This part straddles a sliding arm on a gimbal's rotor and presses it down when a lever is turned. Heights are from the rotor's face, distances from its axis across the arm. The arm is 21 mm wide and 11 mm high with 3.4 mm corners, and its underside is at 0.3 mm. On one side, at 14.3 mm and a height of 3.9 mm, an M2.5 hinge screw runs parallel to the arm between lugs 13.2 mm apart. On the other, at 16 mm, stands a stud with a 5 mm hexagon that ends at 8.4 mm; the 7.6 mm head of a screw on it pulls down with about 420 N. The stud's lever swings below 4.3 mm, but for its tip, which rises to 7.1 mm from 21 mm out from the stud. The arm's scale must be readable beside the part. The yearly need is 400,000, two a gimbal.

Hinge and stud make a lever: 420 N at the stud becomes 420 x 30.3/14.3 = 890 N on the arm. The shape is a saddle with an eye, a good die casting in A380. Only the hinge hole is drilled; the part is then painted.

- The channel follows the arm with 0.1 mm of play a side at the top and flares downwards, so the saddle can swing on.
- It is 24 mm long, to spread the force and keep the arm straight. Its straight edge is the mark for the scale.
- The crown is 3.6 mm thick. With the load spread over the 14.2 mm flat of the arm's top, the bending moment there is about 5.1 N m: 5,100/52 = 98 MPa, about 60% of A380's yield strength.
- The wall on the stud's side is loaded more. It is 2.3 mm thick, and the counterbore thins it to 1.4 mm over 5 mm of its length. The 420 N pulls 4.3 mm outside its middle: 1,800/15 = 120 MPa, and 9 MPa of tension on top, about 80% of yield with the whole length sharing the load. But the boss brings the load in over 10 mm, where the wall is thinnest. If those 10 mm carried it alone, bending would reach 1,800/5.9 = 305 MPa, nearly twice the yield strength. The true stress lies between, so the first castings must be clamped at 420 N and checked for lasting bend; if they yield, the die must be cut for ribs from the boss up the wall, one on each side of the counterbore. This wall, not the crown, sets the limit for the stud's pull.
- The hinge eye is 12.7 mm wide, leaving 0.25 mm to each lug.
- The underside at the stud is 4.7 mm up and clears the lever. The lever's raised tip passes outside the part, which ends within 14 mm of the stud on that side. A counterbored boss puts the screw's seat level with the stud's end.

The part in CadQuery (millimetres):

```python
"""Bridge. The origin is on the rotor's axis, 7.5 mm below the rotor's face; the arm runs along x, and the hinge is at -y."""

import math
import cadquery as cq

DRAFT = 1.0
ROTOR_T = 7.5
LINER_T = 0.3
SEAT_Z = ROTOR_T + LINER_T
ARM_W = 21
ARM_H = 11
ARM_R = 3.4
ARM_SECTION = [(s * ARM_W / 2, v, ARM_R) for s, v in ((-1, 0), (1, 0), (1, ARM_H), (-1, ARM_H))]
HINGE_Y, HINGE_Z, BRIDGE_Z, BRIDGE_L, CLAMP_Y, STUD_Z = -14.3, 11.4, 12.2, 24, 16, ROTOR_T + 0.6
STUD_HOLE = 6.1
CLAMP_SCREW = (3, 4, 7.6, 1.5)
CLAMP_STUD = (3, 0, 7.8, 7.8, 12.2)


def outline(*points):
    """A polygon through (u, v) or (u, v, corner radius)."""
    spots = [cq.Vector(p[0], p[1]) for p in points]
    face = cq.Face.makeFromWires(cq.Wire.makePolygon(spots, close=True))
    for p, spot in zip(points, spots):
        if len(p) > 2:
            corner = min(face.Vertices(), key=lambda v: (v.Center() - spot).Length)
            face = face.fillet2D(p[2], [corner])
    return cq.Sketch().face(face.outerWire())


def mirrored(*half):
    """The points of a symmetric outline from those of its right half."""
    return [*half, *[(-p[0], *p[1:]) for p in reversed(half) if p[0]]]


BRIDGE_BOSS = STUD_Z + CLAMP_STUD[2]


def arm_room(flare=0.35):
    return outline(*[(u + math.copysign(flare * (v == 0) + 0.1, u), v + SEAT_Z, r) for u, v, r in ARM_SECTION])


def bridge_casting():
    half, top = BRIDGE_L / 2, SEAT_Z + 14.7
    base = cq.Workplane("XY", origin=(0, 0, BRIDGE_Z))
    body = base.placeSketch(
        outline(*mirrored((6.35, HINGE_Y - 3.2, 1), (6.35, -9.3), (half, -9.3, 0.6), (half, 13, 3)))
    ).extrude(top - BRIDGE_Z, taper=DRAFT)
    side = (
        cq.Workplane("YZ")
        .placeSketch(
            outline(
                (-19, BRIDGE_Z),
                (13.4, BRIDGE_Z),
                (12.9, SEAT_Z + 11, 3),
                (8.5, SEAT_Z + 14, 4),
                (0, top, 30),
                (-9, SEAT_Z + 14, 4),
                (-14, SEAT_Z + 11, 4),
                (-19, BRIDGE_Z + 0.3),
            )
        )
        .extrude(15, both=True)
    )
    hinge = (
        cq.Workplane(cq.Plane((0, HINGE_Y - 0.05, BRIDGE_Z), (1, 0, 0), (0, 0, -1)))
        .placeSketch(cq.Sketch().rect(12.7, 6.3).vertices().fillet(1))
        .extrude(BRIDGE_Z - (HINGE_Z - 2.7), taper=2)
    )
    flange = base.placeSketch(
        outline(*mirrored((half - 0.1, 9), (half - 0.1, 14.5, 3), (3.5, CLAMP_Y + 5.4, 5)))
    ).extrude(2, taper=2)
    boss = base.center(0, CLAMP_Y - 1).slot2D(12, 10, 90).extrude(BRIDGE_BOSS - BRIDGE_Z, taper=2)
    arm = cq.Workplane("YZ").placeSketch(arm_room()).extrude(15, both=True)
    screw_room = (
        cq.Workplane(cq.Plane((0, CLAMP_Y, top), (1, 0, 0), (0, 0, -1)))
        .circle((CLAMP_SCREW[2] + 0.6) / 2)
        .extrude(top - BRIDGE_BOSS, taper=DRAFT)
    )
    stud_hole = (
        base.center(0, CLAMP_Y)
        .circle((STUD_HOLE + 0.2) / 2)
        .extrude(BRIDGE_BOSS - BRIDGE_Z, taper=DRAFT)
    )
    return (
        body.intersect(side)
        .union(hinge)
        .union(flange)
        .union(boss)
        .cut(arm)
        .cut(screw_room)
        .cut(stud_hole)
    )


blank = bridge_casting()
hinge_hole = cq.Workplane("YZ", origin=(0, HINGE_Y, HINGE_Z)).circle(2.55 / 2).extrude(7, both=True)

result = blank.cut(hinge_hole)
```
